Two of these hold the reflectors on each pedal: 600,000 a year. They go on and come off without tools, and must not rattle.

Datum: middle of the seat, height outward, mm.
- Seat: two painted metal webs, 12.5 wide and about 3.6 thick, centred 14 either side of the middle. Each has a hole, 5.4 at the seat and 5.05 at the back, with 10 free behind.
- Opening round it: 18.6 × 66 at the seat, widening outward. The rail along one long side reaches 11.5 out. The rail along the other ends at least 2.4 below the seat, so that side is open.
- Reflector: 56.2 × 15.4 × 4, corner radius 2.6, with four side nibs 15.95 across. In each end is a channel 5.8 wide with a ledge 2.87 above the reflector's back, between 26.7 and 27.7 from the middle. Press on these ledges to hold it down.

Rain, mud and knocks; water must drain.

The part is all snaps, so it is injection moulded in polypropylene.

A tray of 59 × 18.2 mm with 1.2 mm walls leaves about 0.4 mm to the high rail on one long side. Nothing shields the other long wall, so knocks from that side fall on the wall and the pegs. The tray's rim stands 0.2 mm above the reflector and takes knocks first.

At each end a lug 5 mm wide catches 0.6 mm of the reflector's ledge. Its underside slopes at 20°, which wedges the reflector down. A window in the floor below each lug lets the mould's core form it, and two 3 mm holes drain the tray.

Two split pegs fill the webs' tapered holes. Their barbs measure 5.9 mm across and open 4.1 mm behind the seat, half a millimetre past the web, each catching about 0.3 mm. The legs flare slightly and press on the hole's edge, which stops rattle.

The 1 mm pad under the floor is cut away round the pegs, so the legs bend from the floor itself. Pinching them releases the tray.

CAD program (FreeCAD, mm):

```python
"""Reflector housing. A tray with a ramped lug at each end that wedges the lens down, and two split pegs that fill the webs' tapered holes.
Each leg flares and presses on the hole's edge, which keeps the tray from rattling; its square barb catches behind the web."""

import FreeCAD as App
import Part
from FreeCAD import Vector
import math

RIM_R = 0.5
DRAFT = 3
WEB_T = 3.5
PEG_Z, PEG_HOLE = 14, 5
TRAY_L, TRAY_W, TRAY_H, TRAY_R, TRAY_T = 59, 18.2, 5.4, 4, 1.2
SEAM_H, SEAM_STEP = 2.3, 0.1                    # the parting line round its wall
PAD_L, PAD_W, PAD_H = 47, 13, 1
RIB_L, RIB_W, RIB_H = 13, 1, 0.5
DRAIN_D, DRAIN_X = 3, 21.5
SLOT_L, SLOT_W = 4, 10
LUG_W, LUG_REACH, LUG_H = 5, 1.2, 1.6
LUG_CATCH, LUG_RAMP = 0.6, 20
PEG_HEAD, PEG_TIP, PEG_NOSE, PEG_SLIT = 5.9, 4, 3.2, 1.9
PEG_L, PEG_FLARE = WEB_T + 0.6, 1.5             # each barb opens behind the thickest painted web
PEG_ROOM = 8                                    # a gap in the pad lets the legs bend from the floor
PLAY, MOULD_DRAFT = 0.2, 1
PRELOAD = 0.15                                  # snaps are drawn unbent, this far into what they press on
FLOOR_Z, RIM_Z = PAD_H + TRAY_T, PAD_H + TRAY_H
WELL_L, WELL_W, WELL_R = TRAY_L - 2 * TRAY_T, TRAY_W - 2 * TRAY_T, TRAY_R - TRAY_T

X_AXIS, Z_AXIS = Vector(1, 0, 0), Vector(0, 0, 1)


def slope(angle):
    return math.tan(math.radians(angle))


def lug_z(x):
    """The underside of a reflector housing's lug."""
    return RIM_Z - LUG_H + (WELL_L / 2 - x) * slope(LUG_RAMP)


def prism(points, direction):
    return Part.Face(Part.makePolygon(points + points[:1])).extrude(direction)


def block(length, width, height, x=0, z=0):
    """A box centred on (x, 0), standing on z."""
    return Part.makeBox(length, width, height, Vector(x - length / 2, -width / 2, z))


def drafted_block(length, width, radius, height, angle):
    """A block on z = 0 with round corners, whose walls lean in by the angle."""
    lean = height * slope(angle)
    x, y = length / 2 - radius, width / 2 - radius
    foot_x, foot_y = length / 2, width / 2
    top_x, top_y = foot_x - lean, foot_y - lean
    along = prism(
        [Vector(-foot_x, -y, 0), Vector(foot_x, -y, 0), Vector(top_x, -y, height), Vector(-top_x, -y, height)],
        Vector(0, 2 * y, 0),
    )
    across = prism(
        [Vector(-x, -foot_y, 0), Vector(-x, foot_y, 0), Vector(-x, top_y, height), Vector(-x, -top_y, height)],
        Vector(2 * x, 0, 0),
    )
    corners = []
    for turn, cx, cy in [(0, x, y), (90, -x, y), (180, -x, -y), (270, x, -y)]:
        corner = Part.makeCone(radius, radius - lean, height, Vector(0, 0, 0), Z_AXIS, 90)
        corners.append(corner.rotated(Vector(0, 0, 0), Z_AXIS, turn).translated(Vector(cx, cy, 0)))
    return along.multiFuse([across] + corners).removeSplitter()


def loft(sections):
    circles = [Part.Wire(Part.makeCircle(r, Vector(x, 0, z))) for z, x, r in sections]
    return Part.makeLoft(circles, True, True)


# the leg on the -x side, then its mirror image
neck, barb = PEG_HOLE / 2, (PEG_HEAD - PEG_HOLE) / 2
shank = [(z, 0, neck + (z + WEB_T) * slope(DRAFT)) for z in (PAD_H, PEG_FLARE - PEG_L)] + [(-PEG_L, -PRELOAD, neck)]
head = [(-PEG_L, -barb, neck), (-PEG_L - PEG_NOSE, -barb, PEG_TIP / 2 - barb)]
side_h = 3 * (PEG_L + PEG_NOSE)
leg_side = block(PEG_HEAD, 2 * PEG_HEAD, side_h, -(PEG_SLIT + PEG_HEAD) / 2, -side_h / 2)
leg = loft(shank).fuse(loft(head)).common(leg_side)
peg = leg.fuse(leg.mirror(Vector(0, 0, 0), X_AXIS))

seam = Vector(0, 0, RIM_Z - SEAM_H)
tray = drafted_block(TRAY_L, TRAY_W, TRAY_R, SEAM_H, MOULD_DRAFT).translated(seam)
lower = drafted_block(
    TRAY_L - 2 * SEAM_STEP, TRAY_W - 2 * SEAM_STEP, TRAY_R - SEAM_STEP, TRAY_H - SEAM_H, MOULD_DRAFT
)
lower = lower.rotated(Vector(0, 0, 0), X_AXIS, 180).translated(seam)
tray = tray.fuse(lower).removeSplitter()
rims = [e for e in tray.Edges if e.CenterOfMass.z < PAD_H + 0.01 or e.CenterOfMass.z > RIM_Z - 0.01]
tray = tray.makeFillet(RIM_R, rims)

well = drafted_block(WELL_L, WELL_W, WELL_R, TRAY_H, -MOULD_DRAFT).translated(Vector(0, 0, FLOOR_Z))
tray = tray.cut(well)

pad = block(PAD_L, PAD_W, PAD_H)
pad = pad.makeFillet(1, [e for e in pad.Edges if abs(e.CenterOfMass.z - PAD_H / 2) < 0.01])
for x in (-PEG_Z, PEG_Z):
    pad = pad.cut(block(PEG_ROOM, PAD_W + 2, PAD_H + 2, x, -1))
rib = block(RIB_L, RIB_W, RIB_H, 0, -RIB_H)
tray = tray.fuse(pad).fuse(rib)

slot_x = (WELL_L - SLOT_L) / 2
for x in (-slot_x, slot_x):
    tray = tray.cut(block(SLOT_L, SLOT_W, FLOOR_Z, x))
for x in (-DRAIN_X, DRAIN_X):
    tray = tray.cut(Part.makeCylinder(DRAIN_D / 2, FLOOR_Z, Vector(x, 0, 0)))

wall, nose = WELL_L / 2 + PLAY, WELL_L / 2 - LUG_REACH
lug = prism(
    [
        Vector(wall, -LUG_W / 2, RIM_Z),
        Vector(nose + LUG_CATCH + PLAY, -LUG_W / 2, RIM_Z),
        Vector(nose, -LUG_W / 2, lug_z(nose) + 0.3),
        Vector(nose, -LUG_W / 2, lug_z(nose)),
        Vector(wall, -LUG_W / 2, lug_z(wall)),
    ],
    Vector(0, LUG_W, 0),
)
tray = tray.fuse(lug).fuse(lug.mirror(Vector(0, 0, 0), X_AXIS))

for x in (-PEG_Z, PEG_Z):
    tray = tray.fuse(peg.translated(Vector(x, 0, 0)))

result = tray.removeSplitter()
Part.show(result)
```
